Lower shell of a three-cell battery pack carried in camera bags. Datum: middle of the seam with the upper shell, z up, socket end at +y.

- Upper shell: 60 × 97 outside, with spigots 4.6 across and 1.5 long at (±22, -44.3), (-3, 43.5) and (24.5, 43.5). Each takes a 2.2 × 9.5 tapping screw from below. It may differ in length by 0.3 %.
- Cells: three, 18.4 across, 18.9 apart, from y -38 to 27, axes on the seam. Foam pads, 1.4 thick when squeezed, hold the welded ends.
- Power socket in the end wall at x -17: neck 8 across, 6.8 over two flats; it must not turn.
- Protection board, 34 × 8.5, at (9, 35.5), underside at z -7.5.
- The plus wire, 1.2 thick, runs from the front to the board and must stay away from the other tabs.
- 100 a year.

Ribs, cradles and wire ways in one thin shell suit powder printing: it needs no supports and no tool. PA12 is tough enough for a bag, and the open side lets the loose powder out.

The shell is 11.5 deep with walls of 1.6. Two cradle ribs, cut to a radius of 9.5, carry the cells with 0.3 play. Cross ribs at both ends back the foam pads, and the rear one is notched for wires.

A fence 1.8 high makes a 2.5 mm channel along the side wall for the plus wire alone. Two small pads carry the protection board. At y 35.5 its edge would overlap the two rear screw bosses, 7.6 across, by 0.05 mm, so both are notched 0.25 mm deep at its height: that clears the board by 0.2 mm and leaves 0.85 mm of wall round the screw heads. The notches end at z -5, so that the upper shell's seats keep their walls. The board is therefore lowered close to the rear rib, where it has 1 mm of room, and slid back before it is pressed onto its tape. Half of the socket's hole, with its flats, is cut in the end wall.

The front seats locate the upper shell. The rear ones, with their screw holes and head bores, are slotted 0.4 mm each way along the pack, since 0.3 % over 88 mm is 0.26 mm. Screw heads sit 6.5 deep, so the 9.5 mm screws reach 4.5 past the seam; with the 1.5 mm spigots, that is 6 mm into the upper shell.

CAD program (CadQuery, mm):

```python
"""Pack bottom."""

import cadquery as cq

ON_BASE = (True, True, False)
SIDES = (-1, 1)
PRINT_PLAY = 0.2
PACK_W, PACK_L, PACK_R, PACK_EDGE = 60, 97, 3, 2
PACK_H, PACK_WALL, PACK_LIP = 23, 1.6, 1.5  # height set by the cells
CELL_D, CELL_L, CELL_PITCH, CELL_PLAY, CELL_FRONT = 18.4, 65, 18.9, 0.3, -38  # 18650 cells
STRIP_T = 0.2
CELL_PAD_T = 2
CELL_PAD_SQUEEZE = 0.6
PACK_RIB_T = 1.6
PACK_BOSS_D = 6.4
PACK_HEAD_BORE = 4.6
PACK_SCREW_Z = 6.5
PACK_BOSSES = [(-22, -44.3), (22, -44.3), (-3, 43.5), (24.5, 43.5)]
PACK_SCREW_HOLE, PACK_SEAT_D = 2.6, PACK_HEAD_BORE + 2 * PRINT_PLAY
PACK_FLOAT = 0.4  # the front spigots locate the top; the rear seats and screw holes are slotted so far each way, as sintered shells differ in length
PACK_SOCKET_X = -17
PACK_SOCKET_D = 8
PACK_SOCKET_FLANGE = 10.5
PACK_SOCKET_FLATS, PACK_SOCKET_PLAY = 6.8, 0.2  # two flats keep the socket from turning in the shells
FENCE_X = 25.4
FENCE = (1, 54, 1.8)
GUARD, GUARD_AT, GUARD_Z = (34, 8.5, 1.2), (9, 35.5), 4  # protection board
CELL_X = [k * CELL_PITCH for k in (-1, 0, 1)]
CELL_BACK = CELL_FRONT + CELL_L
CELL_PAD_FITTED = CELL_PAD_T - CELL_PAD_SQUEEZE
PACK_RIBS = [CELL_FRONT - STRIP_T - CELL_PAD_FITTED - PACK_RIB_T / 2, CELL_BACK + STRIP_T + CELL_PAD_FITTED + PACK_RIB_T / 2]
WIRE_WAY = (7, 5.5)  # notch in the rear rib


def socket_neck(play=0):
    return (
        cq.Sketch()
        .circle((PACK_SOCKET_D + play) / 2)
        .rect(PACK_SOCKET_FLATS + play, PACK_SOCKET_FLANGE, mode="i")
    )


def pack_half(side):
    """One shell with its cradles, ribs and bosses; z = 0 is the seam, side is 1 above it and -1 below."""
    depth = PACK_H / 2
    shell = (
        cq.Workplane("XY")
        .rect(PACK_W, PACK_L)
        .extrude(side * depth)
        .edges("|Z")
        .fillet(PACK_R)
        .faces(">Z" if side > 0 else "<Z")
        .edges()
        .fillet(PACK_EDGE)
    )
    ribs = cq.Workplane("XY").pushPoints([(0, y) for y in PACK_RIBS]).rect(PACK_W, PACK_RIB_T).extrude(side * depth)
    bosses = cq.Workplane("XY").pushPoints(PACK_BOSSES).circle(PACK_BOSS_D / 2 + 0.6).extrude(side * depth)
    cavity = (
        cq.Workplane("XY")
        .rect(PACK_W - 2 * PACK_WALL, PACK_L - 2 * PACK_WALL)
        .extrude(side * (depth - PACK_WALL))
        .edges("|Z")
        .fillet(PACK_R - PACK_WALL)
        .cut(ribs)
        .cut(bosses)
    )
    shell = shell.cut(cavity)
    for y in (CELL_FRONT + CELL_L / 4, CELL_BACK - CELL_L / 4):  # cradles, which leave the wires a way between the cells
        for x in CELL_X:
            cell = cq.Workplane("XZ", origin=(x, y, 0)).circle(CELL_D / 2 + CELL_PLAY).extrude(PACK_RIB_T, both=True)
            cradle = (
                cq.Workplane("XZ", origin=(x, y, 0))
                .center(0, side * (depth - 2.5))
                .rect(10, 3)
                .extrude(PACK_RIB_T / 2, both=True)
                .cut(cell)
            )
            shell = shell.union(cradle)
    socket = (
        cq.Workplane("XZ", origin=(PACK_SOCKET_X, PACK_L / 2, 0))
        .placeSketch(socket_neck(PACK_SOCKET_PLAY))
        .extrude(PACK_WALL + 0.5)
    )
    return shell.cut(socket)


shell = pack_half(-1)
floor = PACK_WALL - PACK_H / 2

# screw holes, bores for their heads, and seats of the top's spigots
for width, start, depth in ((PACK_SCREW_HOLE, 0, PACK_H / 2), (PACK_HEAD_BORE, PACK_SCREW_Z - PACK_H / 2, PACK_SCREW_Z), (PACK_SEAT_D, 0, PACK_LIP + PRINT_PLAY)):
    plane = cq.Workplane("XY", origin=(0, 0, start))
    shell = shell.cut(plane.pushPoints(PACK_BOSSES[:2]).circle(width / 2).extrude(-depth))
    shell = shell.cut(plane.pushPoints(PACK_BOSSES[2:]).slot2D(2 * PACK_FLOAT + width, width, 90).extrude(-depth))

wire_ways = (
    cq.Workplane("XY", origin=(0, PACK_RIBS[1], floor))
    .pushPoints([(s * CELL_PITCH / 2, 0) for s in SIDES] + [(CELL_X[0], 0), (PACK_W / 2 - PACK_WALL - WIRE_WAY[0] / 2, 0)])
    .box(WIRE_WAY[0], PACK_RIB_T, WIRE_WAY[1], centered=ON_BASE)
)
shell = shell.cut(wire_ways)

fence = cq.Workplane("XY", origin=(FENCE_X, CELL_FRONT + CELL_L / 2, floor)).box(*FENCE, centered=ON_BASE)
shell = shell.union(fence)

# notches in the rear bosses, which clear the protection board's edge
notches = cq.Workplane("XY", origin=(*GUARD_AT, GUARD_Z - PACK_H / 2)).box(
    GUARD[0] + 2 * PRINT_PLAY, GUARD[1] + 2 * PRINT_PLAY, PACK_SCREW_Z - GUARD_Z, centered=ON_BASE
)
shell = shell.cut(notches)

# the protection board is taped on two pads
pads = (
    cq.Workplane("XY", origin=(*GUARD_AT, floor))
    .rarray(GUARD[0] - 4, 1, 2, 1)
    .box(4, GUARD[1] - 4, GUARD_Z - PACK_WALL, centered=ON_BASE)
)
shell = shell.union(pads)

result = shell
```
